- Holds one landing leg under the plastic belly of a toy drone.
- Datum: the point where the leg's axis meets the flat belly; x outward, y along the body.
- The leg is a 10 x 0.5 mm aluminium tube that leaves 27° outward from straight down. Its end stops 5 mm from the datum, along its axis.
- The leg has a 2.1 mm hole in its +y side, 12.5 mm from the datum. It must neither turn nor pull out.
- The belly offers four upright pilot holes for 2 x 10 mm screws, at x = ±4, y = ±12.5, each 7.6 mm deep. Its flat ends about 6.5 mm outboard of the datum.
- Worst landing: 20 N straight up, 44.8 mm outboard and 88 mm below the datum, at y = ±70 at worst.
- 120,000 a year.

The flange reaches 1.4 mm past the belly's flat, so the landing load pivots the mount on the belly's outer edge, about 6.5 mm from the datum, and pulls on the inner screws: 20 × 38.3 / 10.5 = 73 N, or 36.5 N each. At one end of the skid the load also tips it lengthwise, so the flange is 32 mm long. I choose PA6 for its toughness in hard landings.

The socket holds 14 mm of the tube. A drafted bore would grip at one end only, so ribs without draft centre the leg over the whole length. They don't have to hold it: a screw in a boss on the +y side puts its tip into the leg's hole, which stops both turning and pulling out.

The mould opens along the leg, so the socket needs no slide, and only the pin's pilot hole takes a side core. The flange holes then slant too. I make them long enough for an upright screw to pass.

The model, in CadQuery:

```python
"""Leg mount. The leg leaves along -z."""

import math
import cadquery as cq

DRAFT = 1
PILOT, CLEAR, BOSS = 1.6, 2.3, 4.2
LEG_D = 10
LEG_SPLAY = 27
MOUNT_T, MOUNT_SEAT, MOUNT_L, MOUNT_FLANGE = 3.4, 5, 19, (14.6, 32)
MOUNT_HOLES = [(x, y) for x in (-4, 4) for y in (-12.5, 12.5)]
MOUNT_RIBS, MOUNT_RIB_W, MOUNT_GRIP = 4, 1.2, 0.09  # ribs without draft grip the leg over the socket's length
LEG_PIN = 12.5
LEG_PIN_Y = 9


def tan(angle):
    return math.tan(math.radians(angle))


def peg(d, z0, z1, draft=0):
    """A round post or pin: d across at z0, narrowing by its draft toward z1."""
    height = abs(z1 - z0)
    base, axis = cq.Vector(0, 0, z0), cq.Vector(0, 0, math.copysign(1, z1 - z0))
    if draft:
        return cq.Workplane(obj=cq.Solid.makeCone(d / 2, d / 2 - height * tan(draft), height, base, axis))
    return cq.Workplane(obj=cq.Solid.makeCylinder(d / 2, height, base, axis))


def downward(x, y, z):
    """A workplane that extrudes toward -z."""
    return cq.Workplane(cq.Plane((x, y, z), (1, 0, 0), (0, 0, -1)))


def socket_bore(d, floor, mouth):
    """A socket for a can or tube: d across at its floor, with the least draft and a lead-in."""
    return peg(d, floor, mouth, -0.6).union(peg(d + 0.7, mouth, mouth - math.copysign(0.8, mouth - floor), 30))


def leg_pin_core(length):
    return cq.Workplane(
        obj=cq.Solid.makeCylinder(PILOT / 2, length, cq.Vector(0, LEG_D / 2 - 1, -LEG_PIN), cq.Vector(0, 1, 0))
    )


socket = LEG_D + 2.8
cos, sin = math.cos(math.radians(LEG_SPLAY)), math.sin(math.radians(LEG_SPLAY))
MOUNT_FACE = cq.Plane((0, 0, 0), (cos, 0, -sin), (sin, 0, cos))  # the belly, seen from a leg that stands along z

flange = (
    downward(-0.2, 0, 5)
    .placeSketch(cq.Sketch().rect(*MOUNT_FLANGE).vertices().fillet(3))
    .extrude(14, taper=0.6)
    .intersect(cq.Workplane(MOUNT_FACE).rect(40, 40).extrude(-MOUNT_T))
)

rib_gaps = (
    cq.Workplane("XY", origin=(0, 0, -MOUNT_SEAT))
    .polarArray(LEG_D / 2, 180 / MOUNT_RIBS, 360, MOUNT_RIBS)
    .rect(1, MOUNT_RIB_W)
    .extrude(-MOUNT_L)
)
bore = (
    socket_bore(LEG_D + 0.1, -MOUNT_SEAT, -MOUNT_L)
    .cut(rib_gaps)
    .union(peg(LEG_D - MOUNT_GRIP, -MOUNT_SEAT, -MOUNT_L))
    .union(peg(LEG_D + 1.1, -MOUNT_L, 1.2 - MOUNT_L, 30))
)

pin_boss = downward(0, LEG_PIN_Y - 1.5, 5).rect(BOSS, 3.4).extrude(5 + LEG_PIN + BOSS / 2, taper=0.6)

# long holes, which an upright screw passes
slots = (
    cq.Workplane("XY")
    .pushPoints([(x * cos - MOUNT_T / 2 * sin, y) for x, y in MOUNT_HOLES])
    .slot2D(CLEAR + MOUNT_T * sin - 0.2, CLEAR)
    .extrude(8, both=True)
)

mount = (
    peg(socket + 0.5, 5, -MOUNT_L, 0.6)
    .union(pin_boss)
    .cut(cq.Workplane(MOUNT_FACE).rect(40, 40).extrude(20))
    .union(flange)
    .cut(bore)
    .cut(peg(LEG_D - 2, -MOUNT_SEAT, 6, -DRAFT))
    .cut(leg_pin_core(6))
    .cut(slots)
)

result = mount
```
